Inside the column of a measuring machine, a small circuit board and an air manifold need a home where a fitter can reach them. The column is a casting with its left side open. Call the open rim's plane x = 0, with y to the rear and z up from the column's sole.

The casting offers four M5 threads in that plane, at y = −80 and 170, z = 200 and 520. The spacers of an outer cover screw into the same threads.

The board is 70 x 50 mm, long side along y, centred at y = −20, z = 270, with M3 fixings 4.5 mm in from its edges. The manifold is 84 mm long and stands upright at y = 120, z = 248. Its two M3 screws are 74 mm apart in height and 12 mm apart across, the upper one to the rear.

Air tubes enter the column below z = 110 and leads enter above z = 540; keep both ways open. Loads are light: under 1 kg, plus a tug on a tube. Only the outer side can be reached after assembly. One per machine, 300 a year.

Everything to be carried is light and lies in one plane, so a flat plate is enough. It is laser-cut from 2 mm 5052-H32 sheet and needs no bend or coating inside the column.

The plate runs from y = −95 to 185 and from z = 188 to 532. That is 12 to 15 mm past the four M5 threads, and it leaves the tubes' way below and the leads' way above open. The holes are 5.5 mm, so the studs of the cover's spacers pass through and clamp the plate to the casting. It therefore needs no screws of its own.

Board and manifold must come off from outside, where nobody can hold a nut behind the plate. Six 4.2 mm holes take pressed-in M3 clinch nuts: four for the board and two for the manifold. Thread cut straight into 2 mm of soft sheet would give only four turns of M3. The corners have a 6 mm radius, which is kinder to tubes and hands.

The part in build123d (millimetres):

```python
"""Service plate. Here the column's open rim lies at x = -70, not at 0; the plate lies on its outer side, from x = -72 to -70. y and z are the brief's."""

from build123d import *

X, Y, Z = Vector(1, 0, 0), Vector(0, 1, 0), Vector(0, 0, 1)
BOTH = (-1, 1)
COLUMN_RIM = -70
COLUMN_RIBS = (200, 520)
COVER_POSTS = {(y, z): length for z, length in zip(COLUMN_RIBS, (60, 20)) for y in (-80, 170)}
SERVICE_T, COLUMN_BOARD_AT, COLUMN_MANIFOLD_AT = 2, (-20, 270), (120, 248)  # y and z
JUNCTION = (70, 50)
BOARD_EDGE = 4.5
MANIFOLD = (84, 20, 16)
MANIFOLD_PITCH = 74
CLEAR = {3: 3.4, 4: 4.5, 5: 5.5, 6: 6.6, 8: 9, 10: 11}
CLINCH_HOLE = {3: 4.2, 4: 5.4}
UP = (Align.CENTER, Align.CENTER, Align.MIN)
CUT = Mode.SUBTRACT


def at(point, way=Z, side=None):
    """A place whose z looks along way and whose x looks along side."""
    return Location(Plane(origin=point, z_dir=way, x_dir=side))


def rounds(points, way, d, length, mode=Mode.ADD):
    with Locations(*[at(p, way) for p in points]):
        Cylinder(d / 2, length, align=UP, mode=mode)


def holes(points, way, d, depth):
    rounds(points, way, d, depth, CUT)


def outline(corners):
    """A face through (x, y) or (x, y, corner radius)."""
    with BuildSketch(mode=Mode.PRIVATE) as face:
        Polygon(*[c[:2] for c in corners], align=None)
        for x, y, radius in (c for c in corners if len(c) > 2):
            fillet(face.vertices().sort_by_distance((x, y, 0))[0], radius)
    return face.face()


def prism(plane, corners, low, high, mode=Mode.ADD):
    """An outline on plane, extruded between two distances along the plane's normal."""
    extrude(plane.offset(low) * outline(corners), high - low, dir=plane.z_dir, mode=mode)


def window(x0, x1, y0, y1, radius):
    return [(x0, y0, radius), (x1, y0, radius), (x1, y1, radius), (x0, y1, radius)]


ALONG_X = Plane.YZ


def corners_of(centre, u, v, size):
    """The four holes of a board whose sides run along u and v."""
    return [Vector(centre) + u * (i * (size[0] / 2 - BOARD_EDGE)) + v * (k * (size[1] / 2 - BOARD_EDGE)) for i in BOTH for k in BOTH]


def placed(place, points):
    return [(place * Pos(p)).position for p in points]


MANIFOLD_SCREWS = [(s * MANIFOLD_PITCH / 2, s * 6, MANIFOLD[2]) for s in BOTH]
SERVICE_X = COLUMN_RIM - SERVICE_T
COLUMN_BOARD = at((SERVICE_X, *COLUMN_BOARD_AT), -X, -Y)
COLUMN_MANIFOLD = at((SERVICE_X, *COLUMN_MANIFOLD_AT), -X, -Z)
SERVICE_NUTS = placed(COLUMN_BOARD, corners_of((0, 0, 0), X, Y, JUNCTION)) + placed(COLUMN_MANIFOLD, [(x, y, 0) for x, y, _ in MANIFOLD_SCREWS])

with BuildPart() as plate:
    prism(ALONG_X, window(-95, 185, COLUMN_RIBS[0] - 12, COLUMN_RIBS[1] + 12, 6), SERVICE_X, COLUMN_RIM)
    holes([(SERVICE_X, y, z) for y, z in COVER_POSTS], X, CLEAR[5], SERVICE_T)
    holes(SERVICE_NUTS, X, CLINCH_HOLE[3], SERVICE_T)

result = plate.part
```
